A 15 kg robotic mower feels obstacles with this part, the white front of its bumper, which must give way by 4 mm at up to 0.53 m/s and return. It rides on a beam 430 × 49 mm; from the beam's front face and centre, the beam has a round 7.9 mm bore 110 mm to the left and a slot 7.9 high × 9.9 mm wide 110 mm to the right, both 7 mm deep and widening from there by 0.6° a side toward the front, 11 mm holes at 25 mm each side, and notches 13 mm wide and 3.1 mm deep in its lower edge at 167 mm. On its front face stand a rim, 406 × 41 mm outside and 8 mm high, and a row of ribs 4 mm high, which lie 1 to 5 mm below the top edge and reach 76 mm to each side. Springs of 11 mm outside and 9 mm inside stand round the bores, two 6 × 3 mm magnets must sit 13 to 16 mm behind the beam's front face in line with the 11 mm holes, the front may project 26 mm, and 60,000 a year are needed for use in full sun.

Sun and a white show surface point to ASA, moulded in a polished tool. The shell is 2.5 mm thick, as wide and high as the beam, and tapers to 386 × 32 mm at its front, 23 mm ahead of the beam. Its rear edge stands 4 mm off the beam, so that edge is also the end stop.

Two posts guide it. They are 7.6 mm across at the tip and thicken by 0.6° a side toward the face, which lets them leave the mould and still slide in 7.9 mm. A screw and washer on each tip hold the face against its spring. The left post locates; the right one floats in its slot.

Two 9 mm posts carry the magnets through the beam. Tabs 10 mm wide enter the notches with 1.5 mm free each side, which leaves room for scatter between the two mouldings. Six ribs, 1.3 mm thick at their free edge and 1.5 mm at the root, stiffen the front and keep sink marks on it shallow. The top edge is cut back by 5 mm in the middle, so that it clears the beam's top ribs by 1 mm when the face is pressed home.

The four posts have thicker walls than the shell: at the root 2.60 mm on the guide posts and 2.76 mm on the magnet posts. How deep a root sinks goes by the largest ball that fits into it, which measures t + w² / 4t for a wall w on a shell t. On the plain 2.5 mm shell that is 3.2 and 3.3 mm, against 2.7 mm at the ribs, and the polished front would show the posts. So a groove 0.75 mm deep and 2 mm wide runs round each root in the shell's inside, and the cored holes end level with its floor, 1.75 mm from the front. The ball is then 1.75 + 2.60² / 7 = 2.7 mm at the guide posts and 1.75 + 2.76² / 7 = 2.8 mm at the magnet posts, so their marks stay about as shallow as those of the ribs.

The springs stand in the grooves of the guide posts. Their designer is asked for a length of 21.25 mm at rest, 0.75 mm more than a plain shell would take.

The part in build123d (millimetres):

```python
"""Bumper face.
x points to the mower's left, y to its rear, z up; the centre of the beam's front face is at (0, -300, 97.5)."""

import math
from build123d import *

BUMPER_TRAVEL = 4
WALL = 2.5
CORE_DRAFT = 0.6
PILOT = {2.9: 2.4, 3.5: 2.9, 4.2: 3.5}  # cored holes for thread-forming screws
BUMPER_HALF, BUMPER_Z, BUMPER_H, BUMPER_Y, BUMPER_DEEP = 215, 97.5, 49, -304, 19
BUMPER_POSTS, BUMPER_MAGNET, BUMPER_TAB, BUMPER_NOTCH = 110, 25, 167, 87
BUMPER_SLEEVE = 7


def tan(degrees):
    return math.tan(math.radians(degrees))


def whole(half):
    """The outline of which this is the +x side."""
    return [*half, *[(-x, y, r) for x, y, r in reversed(half)]]


def oblong(w, l, r=0, at=(0, 0)):
    return [(at[0] + i * w / 2, at[1] + j * l / 2, r) for i, j in ((1, -1), (1, 1), (-1, 1), (-1, -1))]


def corners(outline):
    """Each corner with the directions into it and out of it."""
    spots = [Vector(p[0], p[1]) for p in outline]
    for k, p in enumerate(outline):
        yield spots[k], p[2] if len(p) > 2 else 0, (spots[k] - spots[k - 1]).normalized(), (spots[(k + 1) % len(spots)] - spots[k]).normalized()


def inset(outline, by):
    """The outline moved inward, with its radii."""
    moved = []
    for p, r, a, b in corners(outline):
        q = p + Vector(-a.Y - b.Y, a.X + b.X) * (by / (1 + a.dot(b)))
        moved.append((q.X, q.Y, r and max(r - by * math.copysign(1, a.cross(b).Z), 0.5)))
    return moved


def loop(outline, height=0):
    """The outline as a wire, at a height or on a sloping plane height(x, y)."""
    lift = lambda p: Vector(p.X, p.Y, height(p.X, p.Y) if callable(height) else height)
    ends, arcs, edges = [], [], []
    for p, r, a, b in corners(outline):
        half = math.acos(max(-1, min(1, a.dot(b)))) / 2
        start, end = lift(p - a * r * math.tan(half)), lift(p + b * r * math.tan(half))
        ends.append((start, end))
        if not r:
            arcs.append([])
        elif callable(height):
            arcs.append([Edge.make_bezier(start, lift(p), end, weights=[1, math.cos(half), 1])])
        else:
            arcs.append([Edge.make_three_point_arc(start, lift(p + (b - a).normalized() * (r / math.cos(half) - r)), end)])
    for k, arc in enumerate(arcs):
        edges += [*arc, Edge.make_line(ends[k][1], ends[(k + 1) % len(ends)][0])]
    return Wire(edges)


def slab(outline, *levels):
    """A solid through the outline at each level (inset, height)."""
    return Solid.make_loft([loop(inset(outline, by), height) for by, height in levels], ruled=True)


def prism(outline, z0, z1, draft=0, by=0):
    """The outline, inset at z0, extruded to z1; draft narrows it on the way."""
    if not draft:
        return Solid.extrude(Face(loop(inset(outline, by), z0)), (0, 0, z1 - z0))
    return slab(outline, (by, z0), (by + abs(z1 - z0) * tan(draft), z1))


def along(outline, y0, y1, draft=0, by=0):
    """An outline in x and z, extruded along y."""
    return Plane.XZ.location * prism(outline, -y0, -y1, draft, by)


def pin(d, z0, z1, at=(0, 0), draft=0):
    """A round boss or hole, d across at z0; draft narrows it toward z1."""
    plane, length = Plane((at[0], at[1], z0), x_dir=(1, 0, 0), z_dir=(0, 0, z1 - z0)), abs(z1 - z0)
    return Solid.make_cone(d / 2, d / 2 - length * tan(draft), length, plane) if draft else Solid.make_cylinder(d / 2, length, plane)


def pin_y(d, y0, y1, at, draft=0):
    return Plane.XZ.location * pin(d, -y0, -y1, at, draft)


def pilot_y(screw, mouth, end, at):
    return pin_y(PILOT[screw] + 0.1, mouth, end, at, CORE_DRAFT)


def bumper_form(wall):
    half = lambda w, h, r: inset(oblong(2 * w, h, r, (0, BUMPER_Z)), wall)
    rows = [(-wall, BUMPER_HALF, BUMPER_H, 7), (2, BUMPER_HALF - 0.1, BUMPER_H - 0.08 - 0.04 * wall, 7), (BUMPER_DEEP - 9 - 0.4 * wall, BUMPER_HALF - 6, BUMPER_H - 1.5, 8), (BUMPER_DEEP - 2.5 - 0.7 * wall, BUMPER_HALF - 13, BUMPER_H - 8, 8), (BUMPER_DEEP - wall, BUMPER_HALF - 22, BUMPER_H - 17, 7)]
    return Solid.make_loft([Plane.XZ.location * loop(half(w, h, r), deep - BUMPER_Y) for deep, w, h, r in rows], ruled=True)


front, web = BUMPER_Y - BUMPER_DEEP + 1, BUMPER_Y + BUMPER_TRAVEL
root = front + 0.75  # the posts rise from here, where the shell is 1.75 thick
with BuildPart() as face:
    add(bumper_form(0))
    add(bumper_form(WALL), mode=Mode.SUBTRACT)
    add(prism(whole([(BUMPER_NOTCH - 6, BUMPER_Y - 5, 2), (BUMPER_NOTCH + 2, BUMPER_Y + 1, 0)]), BUMPER_Z + 15, BUMPER_Z + 30), mode=Mode.SUBTRACT)
    add([along(oblong(10, 1.8, 0, (x, BUMPER_Z - BUMPER_H / 2 + 1.9)), web + 2, BUMPER_Y - 3, -CORE_DRAFT) for x in (BUMPER_TAB, -BUMPER_TAB)])
    add([along(oblong(1.3, 36, 0, (x, BUMPER_Z)), BUMPER_Y - 9, front - 0.2, -0.6) & bumper_form(1) for x in range(-175, 176, 50) if abs(x) > 30])  # ribs
    add([pin_y(d, front + 2, root, (side * x, BUMPER_Z), CORE_DRAFT) for d, x in ((12.2, BUMPER_POSTS), (13.8, BUMPER_MAGNET)) for side in (1, -1)], mode=Mode.SUBTRACT)  # grooves round the posts' roots, against sink marks
    add([pin_y(7.6, web + BUMPER_SLEEVE, front, (x, BUMPER_Z), -CORE_DRAFT) for x in (BUMPER_POSTS, -BUMPER_POSTS)])  # guide posts
    add([pin_y(9, web + 16, front, (x, BUMPER_Z), -CORE_DRAFT) for x in (BUMPER_MAGNET, -BUMPER_MAGNET)])  # magnet posts
    add([pilot_y(4.2, web + BUMPER_SLEEVE + 1, root, (x, BUMPER_Z)) for x in (BUMPER_POSTS, -BUMPER_POSTS)], mode=Mode.SUBTRACT)
    add([hole for x in (BUMPER_MAGNET, -BUMPER_MAGNET) for hole in (pin_y(6.05, web + 17, web + 13, (x, BUMPER_Z)), pin_y(5, web + 14, root, (x, BUMPER_Z), CORE_DRAFT))], mode=Mode.SUBTRACT)

result = face.part
```
